Between a blower and a finned heat sink on a quadcopter's deck, the air needs guiding. The same part carries the satellite receiver.

Heights from the deck; lengths from the line through two posts, 12.5 mm each side of the centre.
- Posts: 4.1 mm thick, 14.5 mm high, for 1.6 x 8 mm screws.
- Deck: has four driver holes under the duct, two of 6.4 mm and two of 4.6 mm. The battery lies 0.4 mm beneath it.
- Receiver board: 30 x 38.6 mm with its antenna, about 10 g; its underside is 17.5 mm up, and its holes are over the posts.
- Blower outlet: 17.5 mm ahead, 23 mm wide, 8.3 to 13.7 mm up.
- Speed controller: starts 8 mm aft, 34 mm wide, 6.5 to 8.1 mm up. Motor wires turn outward beneath it. Two 6.3 mm capacitors lie ahead of it, 5.5 mm off centre.
- Heat sink: base top 11.5 mm up; fins start 16 mm aft.

Side covers stand 18.6 mm from the centre. The air may be 40 °C before it picks up heat. 150,000 a year.

A roof and two side walls are enough, because the deck is the duct's floor, and the battery all but closes the deck's holes. That shape leaves a mould in a straight pull. PC-ABS stands the warm air, and 1.2 mm walls suffice for a 10 g load.

The duct is 32.2 mm long. It starts 0.3 mm behind the blower and ends 1 mm short of the fins, with its roof over the sink's base, so part of the air is led straight to the fins. Inside it is about 31 mm wide, which takes in the outlet, the posts and both capacitors.

From 7.2 mm aft of the posts the side walls are cut away up to 0.6 mm below the roof. That clears the wider speed controller and lets the motor wires out. It lets air out too: each cut leaves about as much room as the 3 mm between the sink's base and the roof, so the rest of the air spreads to the side covers and beneath the controller. The cut's upright edge leans 4°, for the mould's halves to shut on.

The roof rests on the two posts. Bosses 1.8 mm high lift the receiver's board to its level, and one screw at each post holds board and duct.

The part in FreeCAD (millimetres):

```python
"""Air duct. The deck is at z = 104 and the posts are at y = 4; +y points aft, +x to the left."""

import math
import FreeCAD as App
import Part
from FreeCAD import Vector

SMALL_CLEAR = 1.9
SHUT_OFF = 4  # degrees that a face leans where the halves of its mould shut on each other
FRAME_Z = (49, 104)
GPS_POST = (12.5, 4)
ESC_Y = (12, 59.5)
DUCT_X = 15.4
DUCT_Y = (-13.2, 19)
DUCT_Z = (118.5, 119.7)
GPS_Z = 121.5


def prism(corners, way):
    """A polygon extruded along a vector."""
    return Part.Face(Part.makePolygon(corners + corners[:1])).extrude(way)


def tunnel(x0, z0, x1, z1, y0, y1, r):
    """A prism along y, of half width x0 at z0 and x1 at z1, with its top edges rounded."""
    corners = [Vector(-x0, y0, z0), Vector(x0, y0, z0), Vector(x1, y0, z1), Vector(-x1, y0, z1)]
    body = prism(corners, Vector(0, y1 - y0, 0))
    top = [e for e in body.Edges if abs(e.CenterOfMass.z - z1) < 0.01 and e.BoundBox.YLength > 1]
    return body.makeFillet(r, top)


def run_of(height):
    """How far a shut-off leans over that height."""
    return height * math.tan(math.radians(SHUT_OFF))


def duct_notch():
    """Room for the speed controller."""
    low, high, front = FRAME_Z[1] - 1, DUCT_Z[0] - 0.6, ESC_Y[0] - 0.8
    corners = [(front - run_of(high - low), low), (60, low), (60, high), (front, high)]
    return prism([Vector(-60, y, z) for y, z in corners], Vector(120, 0, 0))


(front, rear), (under, over), deck = DUCT_Y, DUCT_Z, FRAME_Z[1]
duct = tunnel(DUCT_X + 1.5, deck, DUCT_X + 1.2, over, front, rear, 2)
duct = duct.cut(tunnel(DUCT_X + 0.3, deck - 1, DUCT_X, under, front - 1, rear + 1, 0.8))
duct = duct.cut(duct_notch())

height = GPS_Z - over
for side in (1, -1):
    x, y = side * GPS_POST[0], GPS_POST[1]
    post = Part.makeCone(2 + height * math.tan(math.radians(1)), 2, height, Vector(x, y, over))
    hole = Part.makeCylinder(SMALL_CLEAR / 2, GPS_Z - under + 2, Vector(x, y, under - 1))
    duct = duct.fuse(post).cut(hole)

result = duct.removeSplitter()
Part.show(result)
```
